An operator sets the grip of a solder wire feeder with this part, by hand and without tools.

- It works through the feeder's side wall, 5 mm thick, with an M5 thread.
- Inside, a push spring bears on a lever. The spring has 0.6 mm wire, is 4.6 mm outside and 8.8 mm long when free, with a rate of about 5 N/mm.
- The spring's seat in the lever is 5 mm across and 3 mm deep. Its bottom is 7 mm from the wall's inner face when the rollers touch. The spring pushes level with the lever's roller, both 26 mm from the pivot, so the seat moves as far as the roller opens.
- Wanted: about 9 N with the rollers touching, and more on demand.
- The lever must still open for wire of 1.6 mm, but not so far that the spring is pressed solid, at 3.6 mm.
- A thin cover lies on the wall's outside nearby.
- Yearly need: 400.

Pressing the spring from 8.8 to 7 mm gives 1.8 x 5 = 9 N, so the shoulder that backs it lies level with the wall's inner face. One turn of the M5 thread adds 0.8 mm, or 4 N, which is fine enough to set by feel.

In front of the shoulder a 3 mm pilot, 5 mm long, runs inside the spring's 3.4 mm bore and keeps it straight. Its tip ends 2 mm short of the seat's bottom. It therefore also stops the lever: 2 mm of opening passes the 1.6 mm wire and leaves the spring 5 mm long, clear of solid. The price is that tightening by more than about 0.4 mm blocks that thickest wire, so the screw must be backed off for it.

The knob is 12 mm across and knurled. It starts 10.5 mm outside the wall, so fingers reach round it and it stays clear of the cover. It is turned in one piece from 303 bar.

CAD program (CadQuery, mm):

```python
"""Thumb screw."""

import cadquery as cq

THUMB_SCREW = [(0, -5), (1.2, -5), (1.5, -4.7), (1.5, 0), (2.1, 0), (2.5, 0.4), (2.5, 15.5), (5.5, 15.5), (6, 16), (6, 24), (0, 24)]

result = (
    cq.Workplane("XZ")
    .polyline(THUMB_SCREW)
    .close()
    .revolve(360, (0, 0, 0), (0, 1, 0))
)
```
